- Encloses the top, bottom and right side of a motor drive in a cabinet, and lets out up to 15 W from its boards.
- Datum: the case's lower left front corner; x right, y back, z up. The case is 60 wide, 150 deep and 190 high.
- Heat sink on the left, from z = 1 to 189: M3 threads in its top at x = 2, y = 18 and 108.
- Front panel: its right flange lies against the cover's inside at x = 59, with M3 nuts at y = 9, z = 20 and 115.
- Back plate at y = 150: M3 screws come from behind at x = 51, z = 25 and 175, and need threads here.
- The control board's screw heads reach x = 53; the display board, close behind the front panel, reaches x = 57.5.
- Live parts inside; fingers must stay out.
- The heat sink is earthed. The cover takes its earth from it, and passes it on to the front panel, through their screws.
- Goes on from the right, after the front panel and before the back plate.
- 4,000 a year.

One sheet can close three sides, so the cover is laser-cut from 1 mm DC01, bent three times and powder coated. Two bends make the top and bottom; the third makes a 15 mm lip at the back. The lip stops 8 mm short of both ends, with 1.5 mm reliefs, so its bend does not run into the others.

A 1 mm sheet holds only two turns of M3, so the lip has 4.2 mm holes for clinch nuts. The other screws pass through 3.4 mm holes into the heat sink and the panel. Round these four holes the powder coat is masked off on both faces, so that the screws clamp bare metal together. Otherwise the coat could cut the cover and the panel off from earth, and a loose live wire could make them deadly to touch.

Air rises through two rows of 13 slots in the side wall, one from z = 20 to 50 and one from 140 to 170. Cool air enters low and leaves high, through 26 × 88 = 2,290 mm² in all. Each slot is 3 mm wide, too narrow for a finger.

The inside of the wall clears the control board's screws by 6 mm and the display board by 1.5 mm.

The model, in build123d:

```python
"""Drive cover."""

from build123d import *

UP = (Align.CENTER, Align.CENTER, Align.MIN)
CUT = Mode.SUBTRACT
CLEAR = {3: 3.4, 4: 4.5, 5: 5.5}
CASE_W, CASE_D, CASE_H, SKIN, BEND_R, LIP, LIP_END, RELIEF = 60, 150, 190, 1, 1, 15, 8, 1.5
SINK_FACE = 5
SINK_ROOT = -1
SINK_MID = (SINK_FACE + SINK_ROOT) / 2
TOP_SCREWS_Y = (18, 108)
LIP_SCREWS_Z = (25, 175)
SIDE_SCREWS_Z = (20, 115)
LIP_SCREW_X = 51
SIDE_SCREW_Y = 9
VENT_W, VENT_L, VENT_PITCH, VENTS, VENT_Y, VENT_Z = 3, 30, 8, 13, 34, (35, 155)


def rod(d, low, high):
    return Solid.make_cylinder(d / 2, abs(high - low), Plane.XY.offset(min(low, high)))


def at_each(places, solid):
    return [Pos(*p) * solid for p in places]


def on_sink(x):
    """A plane parallel to the sink's face, drawn in (y, z)."""
    return Plane.YZ.offset(x)


def on_panel(y):
    """A plane parallel to the front panel, drawn in (x, z); it faces the viewer."""
    return Plane.XZ.offset(-y)


def folded(outside, inside):
    """The section of a bent sheet between two open polylines."""
    rims = [FilletPolyline(*line, radius=r, mode=Mode.PRIVATE).edges() for line, r in ((outside, BEND_R + SKIN), (inside, BEND_R))]
    return Face(Wire([*rims[0], *rims[1], Edge.make_line(outside[0], inside[0]), Edge.make_line(outside[-1], inside[-1])]))


BEND = BEND_R + SKIN
CLINCH_D = 4.2
VENT_PLACES = [(VENT_Y + k * VENT_PITCH, z) for k in range(VENTS) for z in VENT_Z]

wall, top, root = CASE_W - SKIN, CASE_H - SKIN, CASE_D - BEND - RELIEF
channel = folded([(SINK_ROOT, 0, 0), (CASE_W, 0, 0), (CASE_W, 0, CASE_H), (SINK_ROOT, 0, CASE_H)], [(SINK_ROOT, 0, SKIN), (wall, 0, SKIN), (wall, 0, top), (SINK_ROOT, 0, top)])
lip = folded([(CASE_W, root, LIP_END), (CASE_W, CASE_D, LIP_END), (CASE_W - LIP, CASE_D, LIP_END)], [(wall, root, LIP_END), (wall, CASE_D - SKIN, LIP_END), (CASE_W - LIP, CASE_D - SKIN, LIP_END)])
with BuildPart() as cover:
    extrude(channel, CASE_D, dir=(0, 1, 0))
    with BuildSketch(on_sink(wall)):
        with Locations((CASE_D, CASE_H / 2)):
            Rectangle(2 * (CASE_D - root), CASE_H - 2 * (LIP_END - RELIEF))
        with Locations(*VENT_PLACES):
            SlotOverall(VENT_L, VENT_W, rotation=90)
        with Locations(*[(SIDE_SCREW_Y, z) for z in SIDE_SCREWS_Z]):
            Circle(CLEAR[3] / 2)
    extrude(amount=SKIN, mode=CUT)
    extrude(lip, CASE_H - 2 * LIP_END, dir=(0, 0, 1))
    with Locations(on_panel(CASE_D)), Locations(*[(LIP_SCREW_X, z) for z in LIP_SCREWS_Z]):
        Cylinder(CLINCH_D / 2, SKIN, align=UP, mode=CUT)
    add(at_each([(SINK_MID, y) for y in TOP_SCREWS_Y], rod(CLEAR[3], top, CASE_H)), mode=CUT)

result = cover.part
```
